The top of a wheelchair's base needs a smooth, wipeable covering that keeps rain off the batteries and suspension. A lift arm rises through its middle.

Datum: the chair's middle line, above the drive axle, on the flat ledge that the part rests on. Distances run rearward. The ledge begins at 250 mm; ahead of it, only the supports of the two front screws carry the part.

- Lift arm and its bracket: up to 93 mm either side of the middle, from ahead of the part back to 472 mm. The arm lies down into the part and must be free to rise.
- Screws, M5 from above, each over a solid support at the ledge's height: 128 mm either side at 330 and 450 mm; 124 mm either side at 70 mm.
- The lowered seat frame passes 60 mm above the ledge.
- A suspension strut lies under each side, 145 to 191 mm from the middle and from 27 to 203 mm. At rest its top is 3 mm below the ledge's height; when the drive wheel rises fully, the strut stands up to 9 mm above that height, from 40 to 155 mm, and must stay free.
- It should cover the base from about 20 to 550 mm, and 170 mm to each side.
- Loads: a leaning hand, cleaning, sun and rain.
- 1,000 a year, and it is in plain view.

A domed, visible skin at 1,000 a year justifies a mould, so this is black ABS with a 3 mm wall. Sheet metal could not take the double curve without tools of its own.

The dome is up to 352 mm wide. The opening takes away its 38 mm crown, and what stands beside it is 33 mm high, which leaves 27 mm below the seat frame. Its rim lies flat on the ledge from 250 mm rearward, and hangs free ahead of that.

The arm needs a slot that is open at the front, so the opening runs out there and the part becomes a U. At its foot the opening is 212 mm wide, 13 mm clear of the moving parts on each side, and it ends at 477 mm, 5 mm behind the bracket. A wall runs down round it, which stiffens the U and hides the edge.

The six screws sit in wells 15 mm wide with 3 mm floors level with the rim, so tightening presses on solid support and not on the dome.

Dome, wells and opening are all drafted along one direction, so the mould needs no slides. The mouths of the wells are open to the skin, and the opening's edge is rounded.

The side rims run right over the struts, which at full travel would strike a plain rim: they rise 9 mm past it. So each side wall has a notch from 30 to 180 mm, 13 mm high from the rim, which leaves 4 mm above the strut. Open at the rim and drafted, the notches need no slides either. Seen from above, they draw the cover's edge in by up to about 15 mm, most of all near their front ends, so a little more rain reaches the struts there. Along the notches the edge lies 141 to 167 mm from the middle, short of the 170 mm asked for.

The model, in build123d:

```python
"""Top cover. A dome, with a walled opening for the lift arm that runs out at the front."""

import math
from bisect import bisect
from itertools import accumulate
from build123d import *

CLEAR = {3: 3.4, 4: 4.5, 5: 5.5, 6: 6.6, 8: 9, 10: 11}
WALL = 3  # moulded covers
WELL_D = 15  # a screw's well in a cover, at its floor
TOP_COVER_H = 38
OPENING_X = 104
OPENING_Y = 475
SHUT_OFF = 4  # where cavity and core close on each other
NOTCH_X, NOTCH_Y, NOTCH_H = (140, 180), (30, 180), 13  # in each side rim, over the suspension's strut
DECK_SCREWS, LID_TOP_SCREWS = [(s * 128, y) for s in (-1, 1) for y in (330, 450)], [(-124, 70), (124, 70)]


def spun(point, angle):
    c, s = math.cos(math.radians(angle)), math.sin(math.radians(angle))
    return point[0] * c - point[1] * s, point[0] * s + point[1] * c


def plus(a, b, times=1):
    return a[0] + times * b[0], a[1] + times * b[1]


def heading(a, b):
    return math.degrees(math.atan2(b[1] - a[1], b[0] - a[0]))


def belt(circles, inset=0.0):
    """The face inside a belt laid anticlockwise round circles (x, y, r); it passes inside of those with a negative r."""
    circles = [(x, y, r - inset) for x, y, r in circles]
    turns = [heading(a, b) - 90 + math.degrees(math.asin((a[2] - b[2]) / math.dist(a[:2], b[:2]))) for a, b in zip(circles, circles[1:] + circles[:1])]
    on = lambda circle, angle: plus(circle, spun((circle[2], 0), angle))
    edges = []
    for k, circle in enumerate(circles):
        start, end, way = turns[k - 1], turns[k], math.copysign(1, circle[2])
        middle = start + way * (way * (end - start) % 360) / 2
        edges.append(Edge.make_three_point_arc(on(circle, start), on(circle, middle), on(circle, end)))
        edges.append(Edge.make_line(on(circle, end), on(circles[(k + 1) % len(circles)], end)))
    return Face(Wire(edges))


def cornered(corners):
    """A polygon through corners (x, y) or (x, y, radius)."""
    stops = []
    for k, corner in enumerate(corners):
        here, before, after = (Vector(*p[:2]) for p in (corner, corners[k - 1], corners[(k + 1) % len(corners)]))
        if len(corner) == 2 or not corner[2]:
            stops.append([here])
            continue
        u, v = (before - here).normalized(), (after - here).normalized()
        half, r = math.acos(u.dot(v)) / 2, corner[2]
        stops.append([here + u * r / math.tan(half), here + (u + v).normalized() * (r / math.sin(half) - r), here + v * r / math.tan(half)])
    edges = []
    for stop, following in zip(stops, stops[1:] + stops[:1]):
        if len(stop) == 3:
            edges.append(Edge.make_three_point_arc(*stop))
        if (stop[-1] - following[0]).length > 1e-6:
            edges.append(Edge.make_line(stop[-1], following[0]))
    face = Face(Wire(edges))
    return face if face.normal_at().Z > 0 else -face


def pads(x0, x1, y0, y1, r):
    """The corner circles of a rounded rectangle."""
    return [(x0 + r, y0 + r, r), (x1 - r, y0 + r, r), (x1 - r, y1 - r, r), (x0 + r, y1 - r, r)]


def section(x, y0, y1, z0, z1, n, mid, slope, side):
    """The outline across X at x: y0 to y1 wide at height mid, z0 to z1 high. n: 2 an ellipse, 6 nearly square. Both halves lean in by slope."""
    y, half, edges = (y0 + y1) / 2, (y1 - y0) / 2, []
    for high, power in zip((z1 - mid, z0 - mid), n):
        if abs(high) < 1e-6:
            edges.append(Edge.make_line((x, y1, mid), (x, y0, mid)))
            continue
        lean = min(slope * abs(high), 0.6 * half)
        turns = [k * math.pi / 400 for k in range(401)]
        rise = [abs(math.sin(t)) ** (2 / power) if 0 < k < 400 else 0 for k, t in enumerate(turns)]
        fine = [Vector(x, y + (half - lean * r) * math.copysign(abs(math.cos(t)) ** (2 / power), math.cos(t)), mid + high * r) for t, r in zip(turns, rise)]
        run = [0, *accumulate((b - a).length for a, b in zip(fine, fine[1:]))]
        spots = [(bisect(run, s := run[-1] * k / 12) - 1, s) for k in range(1, 12)]
        points = [fine[0], *(fine[i] + (fine[i + 1] - fine[i]) * ((s - run[i]) / (run[i + 1] - run[i])) for i, s in spots), fine[-1]]
        ways = [Vector(0, -lean, way * high).normalized() * (run[-1] / 12) for way in (1, -1)]
        edges.append(Edge.make_spline(points, ways, parameters=list(range(13)), scale=False))
    return Wire([edges[side < 0], Edge.make_line((x, y0, mid), (x, y1, mid))] if side else edges)


def rounded(s, depth, how):
    """Rows that close the end s over depth: a "dome", a barrel about "y" or "z", or "flat" with an edge of that radius."""
    x, y0, y1, z0, z1, n, mid = s
    y, out = (y0 + y1) / 2, []
    for f in (0.12, 0.2, 0.3, 0.4, 0.5, 0.6, 0.7, 0.8, 0.87, 0.93, 0.97, 0.99, 1):
        fy, fz = {"dome": (f, f), "y": (1, f), "z": (f, 1 - (1 - f) ** 4 * 1.3), "flat": (1, 1)}[how]
        edge = abs(depth) * (1 - f) * (how == "flat")
        out.append((x + depth * (1 - math.sqrt(1 - f * f)), y + (y0 - y) * fy + edge, y + (y1 - y) * fy - edge, mid + (z0 - mid) * fz + edge, mid + (z1 - mid) * fz - edge, n, mid))
    return out


def even(rows):
    """Rows at even steps, on curves that pass through the given ones and never overshoot them."""
    flat = [(*r[:5], *(r[5] if isinstance(r[5], tuple) else (r[5], r[5])), r[6]) for r in rows]
    steps = [math.hypot(b[0] - a[0], max(abs(v - u) for u, v in zip(a[1:5], b[1:5]))) for a, b in zip(flat, flat[1:])]
    rates = [[(v - u) / h for u, v in zip(a, b)] for a, b, h in zip(flat, flat[1:], steps)]
    slopes = [rates[0], *([2 * p * q / (p + q) if p * q > 0 else 0 for p, q in zip(a, b)] for a, b in zip(rates, rates[1:])), rates[-1]]
    out, count = [], min(max(round(sum(steps) / 15), 20), 40)
    for i in range(count):
        s, k = i * sum(steps) / (count - 1), 0
        while k < len(steps) - 1 and s > steps[k]:
            s, k = s - steps[k], k + 1
        t, h = s / steps[k], steps[k]
        r = [(1 + 2 * t) * (1 - t) ** 2 * a + t * (1 - t) ** 2 * h * p + t * t * (3 - 2 * t) * b + t * t * (t - 1) * h * q for a, b, p, q in zip(flat[k], flat[k + 1], slopes[k], slopes[k + 1])]
        out.append((*r[:5], (r[5], r[6]), r[7]))
    return out


def laid(rows, wall, start, end):
    rows = [(*r[:5], r[5] if len(r) > 5 else 2.5, r[6] if len(r) > 6 else (r[3] + r[4]) / 2) for r in rows]
    if wall:
        slope = lambda k, i: (rows[min(k + 1, len(rows) - 1)][i] - rows[max(k - 1, 0)][i]) / (rows[min(k + 1, len(rows) - 1)][0] - rows[max(k - 1, 0)][0])
        rows = [(r[0], *(r[i] + wall * math.hypot(1, slope(k, i)) * (1 if i % 2 else -1) for i in range(1, 5)), *r[5:]) for k, r in enumerate(rows)]
    for way, how in ((1, start), (-1, end)):
        first, rest = (rows[0], rows[1:]) if way > 0 else (rows[-1], rows[-2::-1])
        first = (first[0] + way * (wall if how else -bool(wall)), *first[1:])
        rows = ((rounded(first, way * max(how[0] - wall, 1), how[1]) if how else [first]) + rest)[::way]
    return even(rows)


def body(rows, wall=0.0, start=None, end=None, side=0, draft=1.5, at=Plane.XY, lean=0):
    """A smooth solid along X through rows (x, y0, y1, z0, z1, n, mid). With wall: the room inside. With side: only what lies above or below mid. The sections lean about y."""
    rows = [(*r[:6], r[6] - side * bool(wall)) for r in laid(rows, wall, start, end)]
    near = [(rows[max(k - 1, 0)], rows[min(k + 1, len(rows) - 1)]) for k in range(len(rows))]
    steep = [min(math.hypot(1, max(abs(b[1] - a[1]), abs(b[2] - a[2])) / (b[0] - a[0])), 4) for a, b in near]
    return Solid.make_loft([at.location * Pos(r[0], 0, r[6]) * Rot(0, lean, 0) * Pos(-r[0], 0, -r[6]) * section(*r, math.tan(math.radians(draft)) * s, side) for r, s in zip(rows, steep)])


def well(outline, floor, top):
    """A drafted well down to floor, as (its wall, its hollow)."""
    spread = lambda z, inset: Solid.extrude_taper(belt(outline, inset - (top - z) * math.tan(math.radians(2))).moved(Pos(0, 0, top)), Vector(0, 0, z - top), 2)
    return spread(floor - WALL, -WALL), spread(floor, 0)


def round_well(x, y, floor, top, flat_top=False):
    """In a flat top, its mouth is rounded inside and outside."""
    def spread(z, r, skin, foot, mouth):
        rim = r + (skin - z) * math.tan(math.radians(2))
        ends = [(rim, skin, mouth), (rim + mouth + 1, skin), (rim + mouth + 1, top + 1)] if flat_top else [(rim, skin), (rim, top + 1)]
        return Solid.revolve(Pos(x, y) * Plane.XZ.location * cornered([(0, z), (r, z, foot), *ends, (0, top + 1)]), 360, Axis((x, y, 0), (0, 0, 1)))
    return spread(floor - WALL, WELL_D / 2 + WALL, top - WALL, 0, WALL / 2), spread(floor, WELL_D / 2, top, WALL / 2, 1.5 * WALL)


def hollow(outer, room, wells=(), cuts=()):
    """A shell: the room is taken out of outer, round the walls of its wells, and then the wells and the cuts."""
    add(outer)
    add(room.cut(*(wall for wall, _ in wells)) if wells else room, mode=Mode.SUBTRACT)
    for cutter in [*(inside for _, inside in wells), *cuts]:
        add(cutter, mode=Mode.SUBTRACT)


def blended(skin, cutters, r):
    """What the cutters leave of a curved skin, with their mouths rounded."""
    for cutter in cutters:
        rest, shells = (skin - cutter).solid(), (skin.shell(), cutter.shell())
        skin = rest.fillet(r, [edge for edge in rest.edges() if (edge @ 0.5).Z > 1 and all(shell.distance_to(edge @ 0.5) < 0.01 for shell in shells)])
    return skin


def pin(d, x, y, z0, z1):
    return Solid.make_cylinder(d / 2, z1 - z0, Plane((x, y, z0)))


TOP_ROWS = [(y, -w, w, -h, h, 2.6, 0) for y, w, h in ((16, 150, 20), (70, 168, 30), (200, 174, TOP_COVER_H), (420, 176, TOP_COVER_H), (485, 164, 33), (530, 118, 24), (556, 62, 15))]


def notch(x0, x1, y0, y1, top):
    """A drafted cut that is open to a cover's rim."""
    return Solid.extrude_taper(cornered([(x0, y0), (x1, y0), (x1, y1), (x0, y1)]).moved(Pos(0, 0, -2)), Vector(0, 0, top + 2), SHUT_OFF)


def top_cover_cuts():
    near, far = NOTCH_X
    return [*(notch(*ends, *NOTCH_Y, NOTCH_H) for ends in ((near, far), (-far, -near))), *(pin(CLEAR[5], *spot, -2, WALL + 2) for spot in DECK_SCREWS + LID_TOP_SCREWS)]


def top_cover_skin(wall=0.0):
    """Its tail is cut off at a draft."""
    tail = Plane((0, TOP_ROWS[-1][0] - 3 - wall, 0), z_dir=(0, *spun((1, 0), 8)))
    return body(TOP_ROWS, wall, start=(8, "flat"), end=(10, "dome"), side=1, draft=4, at=Plane((0, 0, 0), x_dir=(0, 1, 0))).split(tail, Keep.BOTTOM)


(wall, opening), mouth = (well(pads(-OPENING_X - 2, OPENING_X + 2, *ends, 20), -5, TOP_COVER_H + 1) for ends in ((30, OPENING_Y + 2), (-60, 100)))
wells = [round_well(*spot, WALL, TOP_COVER_H + WALL) for spot in DECK_SCREWS + LID_TOP_SCREWS]
with BuildPart() as cover:
    hollow(blended(top_cover_skin(), [opening], WALL), blended(top_cover_skin(WALL), [wall], WALL / 2), [mouth, *wells], top_cover_cuts())

result = cover.part
```
